This is half of a pull link that moves a prosthetic finger, and it has to let go before the finger breaks. Measure from the axis of the pin in the drive's nut. The other half is a flat tongue, 2.5 mm thick, that hangs on that pin. It has a round end at 12.65 mm and two 0.8 mm cross holes at 9.4 and 11.4 mm.

At 18 mm a hardened 2 mm pin passes crosswise through your part, which holds it. The pin's ends run in slots of two steel plates, 9 mm apart inside; your part works between them. With the finger shut, all that lies within 13.1 mm of the nut's pin is inside a 7 mm bore in line with the nut, and the link is tilted 3.6° in it. About 10° before the finger is shut, 10 mm are inside and the tilt is 7.3°.

Rated use gives 340 N. At 600 N the two halves must part, whether pulled or pushed, and only cheap bits may be lost. It swings through about 27° in a full stroke, greased and uncovered. Four go in each hand: 4,000 a year.

Letting go at a known force calls for shear pins. Two 0.8 mm coiled pins, 300 N each in double shear, go through the tongue's holes and a fork round it. At 600 N they break and, under a pull, the fork slides off; at 340 N they hold with a factor of 1.8. But 300 N is the least that such a pin must bear, so a pair may hold on past 600 N, and at about 680 N the finger's steel coupling link starts to yield. Shear samples of every batch in a fork and tongue first, and use only a batch that lets go close to 600 N.

The fork's slot is 2.6 mm wide for the 2.5 mm tongue. Its floor lies at 14 mm, 1.35 mm beyond the tongue's end. That is more than a pin's thickness, so the pins also shear under a push before the tongue bottoms. Nothing then keeps the two halves in line, and the tongue's round end slips out through the open top or bottom of the slot. Friction resists that slip, so it still needs a trial.

The fork is 4.8 mm wide with rounded edges, and clears the bore by 0.4 mm with the finger shut, but by just under 0.2 mm some 10° before, where the link is tilted more. The prongs are 1.1 mm thick. Beside the inner pin about 4.4 mm² is left, so release puts some 140 MPa on them. Cast phosphor bronze may yield at 130 MPa, though it breaks only far above that: in that metal the prongs can stretch at each release. The head widens to 7 mm, which leaves only 1 mm of the cross pin unsupported on each side.

Phosphor bronze runs well against steel, but nothing runs on this half: the cross pin is fast in it and turns in the plates' slots. So the metal is cast nickel aluminium bronze, which yields at 250 MPa or more and leaves the prongs a factor of 1.8. Investment casting gives the stepped, rounded shape; the fork is then milled and the holes drilled in a jig.

CAD program (CadQuery, mm):

```python
"""Overload link. Its fork holds the link's tongue straight by two pins that shear at 600 N together, pulled or pushed, and so free the finger from its drive.
A finger's rated 32 N pulls 340 N at most, and the screw's bearing takes 850 N.
Of cast nickel aluminium bronze: release puts 140 MPa on the prongs, and cast phosphor bronze may yield at 130 MPa."""

import math
import cadquery as cq

PIN_D = 2
OVERLOAD_L, OVERLOAD_T, OVERLOAD_HEAD, HEAD_R, HEAD_X, OVERLOAD_FORK, FORK_FLOOR = 18, 2.5, 7, 2, 14.8, 4.8, 14
SHEAR_D = 0.8
SHEAR_X = (9.4, 11.4)


def overload_blank():
    # The fork's side view is a band round two circles, its flanks tangent to both.
    tip_r, root_r = 1.4, HEAD_R - 0.1
    s = (root_r - tip_r) / (OVERLOAD_L - SHEAR_X[0])
    c = math.sqrt(1 - s**2)
    fork = (
        cq.Workplane("XZ")
        .moveTo(SHEAR_X[0] - tip_r * s, tip_r * c)
        .threePointArc((SHEAR_X[0] - tip_r, 0), (SHEAR_X[0] - tip_r * s, -tip_r * c))
        .lineTo(OVERLOAD_L - root_r * s, -root_r * c)
        .threePointArc((OVERLOAD_L + root_r, 0), (OVERLOAD_L - root_r * s, root_r * c))
        .close()
        .extrude(OVERLOAD_FORK / 2, both=True)
        .faces("|Y")
        .edges()
        .fillet(0.8)
    )
    head = (
        cq.Workplane("XZ")
        .moveTo(HEAD_X, -HEAD_R)
        .lineTo(OVERLOAD_L, -HEAD_R)
        .threePointArc((OVERLOAD_L + HEAD_R, 0), (OVERLOAD_L, HEAD_R))
        .lineTo(HEAD_X, HEAD_R)
        .close()
        .extrude(OVERLOAD_HEAD / 2, both=True)
        .edges("|Y")
        .edges("<X")
        .fillet(0.3)
    )
    return fork.union(head)


slot = cq.Workplane("XY").box(FORK_FLOOR, OVERLOAD_T + 0.1, 10, centered=(False, True, True))
shear_holes = (
    cq.Workplane("XZ")
    .pushPoints([(x, 0) for x in SHEAR_X])
    .circle(SHEAR_D / 2)
    .extrude(20, both=True)
)
pin_hole = cq.Workplane("XZ").center(OVERLOAD_L, 0).circle(PIN_D / 2).extrude(20, both=True)

result = overload_blank().cut(slot).cut(shear_holes).cut(pin_hole)
```
